A spray tunnel's two legs hang from a welded head between two upright plates. Inside it, two actuators push the legs apart. This rib ties the plates together.

Datum: midway between the plates, y forward, z down from the head's top.
- The plates' inner faces are at y ±72, and their top edges at z 15.
- Each actuator pushes with 4,500 N across the rib, one at y 38 and the other, in the opposite direction, at y -38, both at z 96. Their mounts join two such ribs, 71 mm apart, down to z 38, and share the load between them.
- The head hangs on a 10 mm cross pin at y -61, z 11, and swings 25° about it when the tunnel hits something. The flat carriage above lies against the head's top and must not block that swing. In front of the head it bends down, with an inside radius of 6 mm that starts at y 70.6.
- Crop spray and washing.
- 24 a year.

The two actuators push in opposite directions, 76 mm apart, and try to twist the head. Each rib takes half: 2,250 N one way and 2,250 N the other. Between the plates that makes a reaction of about 1.2 kN, and 34 mm in from each plate a bending moment of 40 N m. In a rib 38 high and 9.53 thick the stress is 70 MPa. At half the thickness it would be four times that, beyond what 304 bears.

That counts only the sideways push. It acts at z 96, 77 mm below the rib's middle, so each mount also tips, and presses one rib up and the other down with 4.9 kN. Between the plates that bends a rib in its own plane with 87 N m and adds 38 MPa: 108 MPa in all, about half of 304's yield. This holds only if the plates keep the ribs' ends from turning. If they don't, the ribs take the load in twist, with up to 180 MPa of shear, which is too much for 304. So before the first robot works, I stall both actuators against blocked legs and check the ribs for a lasting twist. A twisted head must not go into use.

It is 144 long, so its ends butt against both plates and are welded there. The 10 mm hole takes the cross pin.

The upper rear corner has an 11 mm radius, centred on that pin. As the head swings, the corner turns about its own centre and never rises into the carriage. The straight top rests against the carriage in normal work. The upper front corner's 4 mm radius clears the carriage's bend.

I laser-cut it from 304 and ream the hole in line with its partner after welding.

The part in OpenSCAD (millimetres):

```openscad
// Crown rib. y is the brief's, but z points up from the ground, and the head's top is at z 1802.14.

$fn = 96;

T_FRAME = 3.04;
T_PLATE = 4.76;
T_FOOT = 9.53;
GRINDING = 0.35;  // stock on a face or a diameter that is ground
BOOM_TOP = 1919;
PIN_D = 10;
GUIDE_H = 27;
BAR_H = 50;
SEAT_T = T_PLATE - 2 * GRINDING;
BED_T = 1;
BAR_TOP = BOOM_TOP - T_FRAME - BED_T - SEAT_T - GUIDE_H;
CARRIAGE_TOP = BAR_TOP - BAR_H - GUIDE_H;
CROWN_TOP = CARRIAGE_TOP - T_PLATE;
CROWN_IN = 72;
CROWN_RIB_H = 38;
CORNER_R = 4;
BREAK_R = 11;
BREAK_AT = [BREAK_R - CROWN_IN, CROWN_TOP - BREAK_R];  // y, z

foot = CROWN_TOP - CROWN_RIB_H;

// The rib's outline, with y across and z up
module outline() {
    hull() {
        translate([-CROWN_IN, foot])
            square([2 * CROWN_IN, CROWN_RIB_H - BREAK_R]);
        translate([CROWN_IN - CORNER_R, CROWN_TOP - CORNER_R])
            circle(CORNER_R);
        translate(BREAK_AT)
            circle(BREAK_R);
    }
}

module rib() {
    rotate([90, 0, 90])
        linear_extrude(T_FOOT, center = true)
            difference() {
                outline();
                translate(BREAK_AT)
                    circle(d = PIN_D);
            }
}

rib();
```
